The outer tube of a robot leg's electric strut joins an upper case to a lower cap, whose shoulders are 541 mm apart. Their 69.9 mm spigots, 23 mm long above and 30 mm below, each have three M6 threads for countersunk screws at 60°, 180° and 300°, 10 mm from the shoulder. A carrier slides inside on plastic bands made for a 70 mm bore, each with a 14 mm gap at 180°. Its key, 11.85 mm wide and reaching 37 mm from the axis, stops it from turning with 6 N·m; at 180° it sweeps from 31 to 503 mm below the top and must be covered from outside by a thin strip. At 0° lie two magnetic switches, 5.9 × 3.2 × 24 mm, centred 75 and 459 mm from the top, with their leads. A 3 mm cloth sleeve goes over all, and a motor stands 47 mm from the axis. Load: 7 kN axially, 80 N·m bending. 36 a year.

The bands need a true, smooth bore, so I start from honed 6061-T6 cylinder tube, 80 × 70 mm, saw it to length and mill it in V-blocks. With the sleeve on it is 43 mm in radius, 4 mm clear of the motor.

The key runs in a slot 12 mm wide and 478 mm long, with 3 mm spare at each end. A seat round it, 18 mm wide and 2.5 mm deep, gives the covering strip a 3 mm ledge on each side. The switches lie in a groove 3.5 mm deep on the opposite side.

Fourteen blind pockets on the two free sides save weight. They leave at least 1.5 mm of wall, so the bore stays closed there and the bands run on unbroken metal. About 930 mm² remain at the weakest section, which is 8 MPa at 7 kN; the bending adds less than 10 MPa. Six countersunk holes take the end screws flush under the sleeve.

The part in CadQuery (millimetres):

```python
"""Barrel. Its top lies on z = 0; LID_Z, CASE_Z and CARRIER_Z count from the hip joint's axis, 96 mm above that."""

import math
import cadquery as cq

STROKE = 400
CLEAR = {3: 3.4, 4: 4.5, 5: 5.5, 6: 6.6, 8: 9, 16: 17}
SUNK_HEAD = 2.24  # ISO 10642, times the thread
YOKE = dict(rise=37, base=9, length=82, holes=(70, 44), pin=18, cup=24, washer=30)  # the hip joint's fork on top of the case; only its rise and base count here
LID_T = 4
CASE_H = 46
LID_Z = -YOKE["rise"] - YOKE["base"] - LID_T  # the lid's underside
CASE_Z = LID_Z - CASE_H  # the case's underside
BEARING_L = 20
BEARING_TOP = 6
CLAMP_L = 9
SPIGOT_L = BEARING_L - BEARING_TOP + CLAMP_L
BARREL_D = 80
BORE_D = 70
BARREL_L = 541
BARREL_SCREWS, BARREL_SCREW_Z = (60, 180, 300), 10  # angles, distance from each end; three M6 bear 29 kN
BARREL_M = 6
BARREL_SINK = 0.6
POCKET_W, POCKET_L, POCKET_CORNER, POCKET_STEP, POCKETS = 42, 60, 8, 68, 7  # they lighten the barrel under its sleeve
POCKET_DEPTH = 3.5  # blind, so that the bore's wall stays closed
SWITCH_W, SWITCH_H, SWITCH_L = 6, 3.5, 24  # limit switches lie in a groove
OVERTRAVEL = 8  # from a limit switch to its bumper; a strut stops from full speed in 6
BUMPER_T = 4
CARRIER_L = 80
CARRIER_Z = CASE_Z - SPIGOT_L - BUMPER_T  # its top, with the rod drawn in
KEY_W = 12
KEY_L = 72
SLOT_COVER_W = 18
SLOT_COVER_SINK = 2.5


def polar(r, angle):
    return r * math.cos(math.radians(angle)), r * math.sin(math.radians(angle))


def radial(r, angle, z):
    """A plane on a round face, its normal pointing outward."""
    return cq.Plane(origin=(*polar(r, angle), z), xDir=(0, 0, 1), normal=(*polar(1, angle), 0))


KEY_Z = CARRIER_Z - CARRIER_L / 2 - CASE_Z  # the key from the barrel's top, with the rod drawn in
KEY_SLOT = (STROKE + KEY_L + 6, KEY_Z - STROKE / 2)  # length and middle
SLOT_COVER_L = KEY_SLOT[0] + SLOT_COVER_W - KEY_W
POCKET_Z = [-BARREL_L / 2 + POCKET_STEP * (k - (POCKETS - 1) / 2) for k in range(POCKETS)]
SWITCH_Z = (KEY_Z - OVERTRAVEL, KEY_Z - STROKE + OVERTRAVEL)
GROOVE_ENDS = (SWITCH_Z[0] + SWITCH_L, SWITCH_Z[1] - SWITCH_L)
BARREL_HOLES = [(angle, z) for z in (-BARREL_SCREW_Z, BARREL_SCREW_Z - BARREL_L) for angle in BARREL_SCREWS]

barrel = (
    cq.Workplane("XY")
    .circle(BARREL_D / 2)
    .circle(BORE_D / 2)
    .extrude(-BARREL_L)
    .rotate((0, 0, 0), (0, 0, 1), 90)
)

for i in (-1, 1):
    pockets = (
        cq.Workplane("XZ")
        .workplane(offset=i * BARREL_D / 2)
        .pushPoints([(0, z) for z in POCKET_Z])
        .rect(POCKET_W, POCKET_L)
        .extrude(-i * POCKET_DEPTH)
        .edges("|Y")
        .fillet(POCKET_CORNER)
    )
    barrel = barrel.cut(pockets)

for size, depth in (((KEY_SLOT[0], KEY_W), BARREL_D / 2), ((SLOT_COVER_L, SLOT_COVER_W), SLOT_COVER_SINK)):  # the key's slot, and its cover's seat
    slot = (
        cq.Workplane("YZ")
        .workplane(offset=-BARREL_D / 2)
        .center(0, KEY_SLOT[1])
        .slot2D(*size, angle=90)
        .extrude(depth)
    )
    barrel = barrel.cut(slot)

groove = (  # for the limit switches and their leads
    cq.Workplane("YZ")
    .workplane(offset=BARREL_D / 2 - SWITCH_H)
    .center(0, sum(GROOVE_ENDS) / 2)
    .slot2D(GROOVE_ENDS[0] - GROOVE_ENDS[1] + SWITCH_W, SWITCH_W, angle=90)
    .extrude(SWITCH_H)
)
barrel = barrel.cut(groove)

for angle, z in BARREL_HOLES:
    barrel = (
        barrel.copyWorkplane(cq.Workplane(radial(BARREL_D / 2, angle, z)))
        .pushPoints([(0, 0)])
        .cskHole(CLEAR[BARREL_M], SUNK_HEAD * BARREL_M + 2 * BARREL_SINK, 90, depth=6)
    )

result = barrel
```
